Inside a servo motor, all leads must run over the brake as one harness that comes out with the rear shield. This part carries them and two connectors. Lengths run forward from the shield's front face, heights up from the shaft's axis.

- Brake below: 38 mm diameter. Housing above: 50.01 mm bore.
- Shield: two M2 threads at radius 21.7 mm, 50° and 130° from horizontal.
- Plug: 14.8 mm wide, 3 mm high, 9 mm long, underside at 20.4 mm, mouth 36.9 mm forward, pushed on lengthwise. Two 1.6 mm pegs, 4.5 mm to each side, at 30.4 mm.
- Socket: 9.4 x 12 mm, underside at 20.4 mm, centred at 10.5 mm; nine pins are pushed in from above. Its pegs are on the middle line at 7.5 and 13.5 mm.
- Some leads dip into the shield at the middle.
- Up to 120 °C. 10,000 a year.

At 120 °C, with thin walls and snug fits, glass-filled PPS is a safe choice, injection moulded lying flat.

The floor is 21 mm wide, 36 mm long and 1.2 mm thick. Its underside lies 0.2 mm above the brake. When the connector's pins are pushed in from above, the floor bends that little and the brake takes the force, so the floor can stay thin.

Ribs 2.2 mm deep hang from both edges, where the round brake falls away, and stiffen the channel lengthwise. Two walls, 15 mm apart and 2.6 mm high, guide the plug and keep the leads together; they clear the housing by 0.4 mm. Holes of 1.8 mm take the pegs of plug and socket.

At the shield, two forks 2.5 mm thick reach round the M2 screws with slots that are open below. Between them the floor has a notch, 14.6 mm wide and 4.2 mm deep, where the leads dip into the shield.

The model, in build123d:

```python
"""Lead channel.

x runs across, y forward from the shield's front face, z up from the underside of the floor, which lies 19.2 mm above the shaft's axis.
"""

import math
from functools import cache
from build123d import *

CLEAR = {2: 2.2, 2.5: 2.7, 3: 3.4, 4: 4.5}
DRAFT = 1
CAST_R = 0.5
POCKET_R = 1.2
SHEET = 0.5
SHEETS = 88
STACK_L = SHEETS * SHEET
STACK_Z = 28
STACK_END = STACK_Z + STACK_L
STATOR_SEAT = 50
PILLAR = (2, 9.5)  # pillars that carry the stator's circuit board: width and height
BOARD_Z = STACK_END + PILLAR[1]
BOARD_T = 1.6
BOARD_TOP = BOARD_Z + BOARD_T
HOUSING_END = 130
SPIGOT_L = 6
SHIELD_FACE = HOUSING_END - SPIGOT_L
EARTH_AT = (17.4, 50)
BRAKE_D = 38
BRAKE_ANGLE = 10
CHANNEL_Y = BRAKE_D / 2 + 0.2  # underside of its floor; the brake backs it when the connector is pushed in
CHANNEL_L = 36
CHANNEL_W = 21
CHANNEL_T = 1.2
CHANNEL_FLOOR = CHANNEL_Y + CHANNEL_T
CHANNEL_WALL = (15, 2.6, 20)  # between the two, height and length
CHANNEL_RIB = 2.2  # under each edge
CHANNEL_NOTCH = (14.6, 4.2)  # where the leads dip into the shield
CHANNEL_PEG = 1.8  # holes for the pegs of plug and socket
CHANNEL_SCREW_R = 21.7
FORK = (16.6, 15, 2.5)  # round each screw: outer side and tip from the axis, thickness
FORK_ROOM = 0.4  # to brake and housing
CONTACT_PITCH = 3
HEADER = (15, 3.5, 4.5)  # the plug's mate on the stator's circuit board: width, height of the base, length of the pins
STATOR_PLUG = (14.8, 3, 9)
STATOR_PLUG_Z = BOARD_TOP + HEADER[1] + 0.5
CONNECTOR_Z = 113.5


def polar(radius, angle):
    return radius * math.cos(math.radians(angle)), radius * math.sin(math.radians(angle))


def annulus(inner, outer, z=0):
    with BuildSketch(Plane.XY.offset(z)) as ring:
        Circle(outer / 2)
        Circle(inner / 2, mode=Mode.SUBTRACT)
    return ring.sketch


WIDE_RIBS = (EARTH_AT[1], BRAKE_ANGLE + 120)
CHANNEL_HOLES = [polar(CHANNEL_SCREW_R, angle) for angle in WIDE_RIBS]
PLUG_MOUTH_Y, INNER_SOCKET_Y = SHIELD_FACE - STATOR_PLUG_Z, SHIELD_FACE - CONNECTOR_Z
PLUG_PEGS = [(side * 1.5 * CONTACT_PITCH, PLUG_MOUTH_Y - STATOR_PLUG[2] + 2.5) for side in (-1, 1)]
SOCKET_PEGS = [(0, INNER_SOCKET_Y + side * CONTACT_PITCH) for side in (-1, 1)]


@cache
def make_lead_channel():
    edge, (gap, high, long) = CHANNEL_W / 2 - CHANNEL_T, CHANNEL_WALL
    with BuildPart() as channel:
        with BuildSketch(Plane.XZ) as section:
            with Locations((0, CHANNEL_T)):
                Rectangle(CHANNEL_W, CHANNEL_T + CHANNEL_RIB, align=(Align.CENTER, Align.MAX))
            Rectangle(2 * edge, CHANNEL_RIB, align=(Align.CENTER, Align.MAX), mode=Mode.SUBTRACT)
            fillet([v for v in section.sketch_local.vertices() if abs(v.Y) < 0.01], CAST_R)
        extrude(amount=-CHANNEL_L)
        with BuildSketch(Plane.XY.offset(CHANNEL_T)):
            with Locations(*[(side * (gap + CHANNEL_T) / 2, CHANNEL_L - long / 2) for side in (-1, 1)]):
                Rectangle(CHANNEL_T, long)
        extrude(amount=high, taper=DRAFT)
        with BuildSketch(Plane.XZ.shift_origin((0, 0, -CHANNEL_Y))):
            add(annulus(BRAKE_D + 2 * FORK_ROOM, STATOR_SEAT - 2 * FORK_ROOM))
            with Locations((0, FORK[1])):
                Rectangle(2 * FORK[0], CHANNEL_FLOOR - FORK[1], align=(Align.CENTER, Align.MIN), mode=Mode.INTERSECT)
            Rectangle(2 * edge, STATOR_SEAT, mode=Mode.SUBTRACT)
            for x, y in CHANNEL_HOLES:
                SlotCenterPoint((x, y - CLEAR[2]), (x, y), CLEAR[2], mode=Mode.SUBTRACT)
        extrude(amount=-FORK[2])
        with BuildSketch():
            RectangleRounded(CHANNEL_NOTCH[0], 2 * CHANNEL_NOTCH[1], POCKET_R)
            with Locations(*PLUG_PEGS, *SOCKET_PEGS):
                Circle(CHANNEL_PEG / 2)
        extrude(amount=CHANNEL_T, mode=Mode.SUBTRACT)
    return channel.part


result = make_lead_channel()
```
